Design one sheet of the stator core for a drone motor whose rotor turns outside it. Seventy-two identical sheets make a stack 18 mm high, so 2.16 million are needed a year. All radii are from the motor axis. The stack slides over an aluminium ring of radius 26.97 mm, which has one keyway 2.2 mm wide and 0.9 mm deep. Outside, 42 magnets, each 4.9 mm wide, run at an inner radius of 39.96 mm and give about 0.9 T in the gap. There are 36 coils, one per tooth, each a single layer of six turns of 1.1 mm wire over 0.2 mm of insulation. Full speed is 4,132 rpm, with 5.35 N m of torque.

With 21 pole pairs at 4,132 rpm, the field in the iron alternates at 1,446 Hz. Eddy loss grows with the square of thickness, so the 0.25 mm sheet, 18 mm over 72, has about half the eddy loss of a 0.35 mm one. The material is electrical steel M270-35A, punched in a progressive die. That name belongs to 0.35 mm sheet, so the 0.25 mm strip has to be ordered as a similar thin grade.

The outer radius of 39.5 mm leaves a 0.46 mm running gap. Each tooth is 2.5 mm wide: a magnet's 4.9 mm at 0.9 T becomes 4.9 · 0.9 / 2.5 = 1.76 T there, near the steel's limit, so a narrower tooth would saturate.

The tooth ends in a shoe 4.2 mm wide and 1 mm high, which gathers flux and keeps the coil in. Neighbouring shoes leave an opening of 2.5 mm, enough for the winder to lay in 1.1 mm wire.

A key 2 mm wide and 0.7 mm high in the bore lines up the sheets and enters the ring's keyway.

CAD program (build123d, mm):

```python
"""Lamination."""

from build123d import *

SLOTS = 36
STATOR_R, STATOR_BORE_R, YOKE_R = 39.5, 27, 29.5
TOOTH_W, SHOE_W, SHOE_T = 2.5, 4.2, 1  # the slots open 2.5 wide
SHEET = 0.25
KEY_W, KEY_H = 2, 0.7


def lamination_outline():
    with BuildSketch() as outline:
        Circle(YOKE_R)
        with PolarLocations(STATOR_R - SHOE_T + 0.3, SLOTS):
            Rectangle(STATOR_R - YOKE_R, TOOTH_W, align=(Align.MAX, Align.CENTER))
        with PolarLocations(STATOR_R - SHOE_T, SLOTS):
            Rectangle(2 * SHOE_T, SHOE_W, align=(Align.MIN, Align.CENTER))
        Circle(STATOR_R, mode=Mode.INTERSECT)
        Circle(STATOR_BORE_R, mode=Mode.SUBTRACT)
        with Locations((0, STATOR_BORE_R - KEY_H)):
            Rectangle(KEY_W, 2 * KEY_H, align=(Align.CENTER, Align.MIN))
    return outline.sketch


with BuildPart() as lamination:
    extrude(lamination_outline(), SHEET)

result = lamination.part
```
